We swap sensors in a diving robot's nose, and the heavier ones must not upset its trim. Design a removable weight for the light sensor: three alike per robot, 60 a year, each worth about 20 g in sea water.

They sit on the sensor's threaded stem, M10 × 1 and 30 mm long, behind a 16 mm body. A clamping nut needs the last 5 mm. The bore round them is 25 mm. A 2.5 mm cable leaves the end of the stem and carries a plug too big to pass over; nobody may cut or unplug it to change a weight.

Three weights share 25 mm of stem, so each is 8 mm long: 24 in all. Brass packs the mass into that length and corrodes only slowly in sea water. At 24 mm outside, with 0.5 mm clearance all round, one ring has 2.8 cm³ of metal, about 24 g in air and 21 g in water.

The 10.3 mm hole slips over the thread. A 3 mm slot from hole to rim lets the ring go sideways over the 2.5 mm cable and then along it onto the stem. Once there it cannot come off sideways, because the slot is far narrower than the stem.

The ring is sawn from round bar, drilled, slit and tumbled, which takes the burrs off the slot before the cable meets it.

The part in FreeCAD (millimetres):

```python
"""Payload ring."""

import FreeCAD as App
import Part
from FreeCAD import Vector

PAYLOAD_RING = (10.3, 24, 8)
CABLE_SLOT = 3


def rod(d, z0, z1, at=(0, 0)):
    return Part.makeCylinder(d / 2, z1 - z0, Vector(*at, z0))


def cable_slot(long):
    """From the bore out toward +y."""
    return Part.makeBox(CABLE_SLOT, PAYLOAD_RING[1], long, Vector(-CABLE_SLOT / 2, 0, 0))


inner, outer, long = PAYLOAD_RING
weight = rod(outer, 0, long)
weight = weight.cut(rod(inner, 0, long))
weight = weight.cut(cable_slot(long))

result = weight.removeSplitter()
Part.show(result)
```
